This part closes one end of a vacuum tank on a slab lifter. The tank is a steel tube, 120 mm square with 6 mm walls, held at up to 85 kPa below the air. From the tube's centre, a drain boss with an 18 mm spigot must sit 30 mm to the back and 46 mm down, close to the tank's floor. A vacuum manifold, 30 mm square, lies on top of the tank, its axis 25 mm to the front and 81 mm up, and stops 0.5 mm short of this part. A hose elbow with a 16 mm hexagon screws into its end, and a pull on that hose must not drag the manifold off. 100 a year.

Vacuum asks little of a small plate. On the 108 mm square opening, 0.308 x 0.085 MPa x (108 / 5)² gives about 12 MPa in 5 mm mild steel, which also welds easily to the tube. Laser cutting makes the outline and both holes at once.

The body is 126 mm square and stands 3 mm proud of the tube all round, as a ledge for the fillet weld. The drain's seat is 18.2 mm wide. Its centre is only 8 mm above the tank's inner floor, so little water stays behind.

An ear, 40 mm wide, rises to 101 mm above the centre and stands before the manifold's end. A pulled manifold meets it after 0.5 mm. The elbow passes through a 21 mm hole, wide enough for its hexagon's 18.5 mm corners, with 9.5 mm of plate at the sides and above. Corners have 4 mm radii.

CAD program (OpenSCAD, mm):

```openscad
// Right tank end.

$fn = 96;
eps = 0.01;

TANK_H = 120;
TANK_Y = -265;
TANK_Z = 205;
TANK_TOP = TANK_Z + TANK_H / 2;
END_T = 5;
END_SIZE = 126;
END_R = 4;
EAR_W = 40;
EAR_TOP = 101;
EAR_HOLE = 21;
BOSS_D = 22;  // G1/4
BOSS_STEP = 4;
BOSS_PLAY = 0.2;
DRAIN_Y = -235;
DRAIN_Z = 159;
MANIFOLD = 30;
MANIFOLD_Y = -290;
MANIFOLD_PAD = [60, 36, 6];
MANIFOLD_Z = TANK_TOP + MANIFOLD_PAD[2] + MANIFOLD / 2;

function boss_seat(d) = d - BOSS_STEP + BOSS_PLAY;

// Rounds the outer and inner corners.
module fillet(r) {
    offset(r = r) offset(delta = -r)
        offset(r = -r) offset(delta = r)
            children();
}

module outline() {
    fillet(END_R) {
        square(END_SIZE, center = true);
        translate([MANIFOLD_Y - TANK_Y - EAR_W / 2, 0])
            square([EAR_W, EAR_TOP]);
    }
}

difference() {
    linear_extrude(END_T) outline();
    translate([MANIFOLD_Y - TANK_Y, MANIFOLD_Z - TANK_Z, -eps])
        cylinder(d = EAR_HOLE, h = END_T + 2 * eps);
    translate([DRAIN_Y - TANK_Y, DRAIN_Z - TANK_Z, -eps])
        cylinder(d = boss_seat(BOSS_D), h = END_T + 2 * eps);
}
```
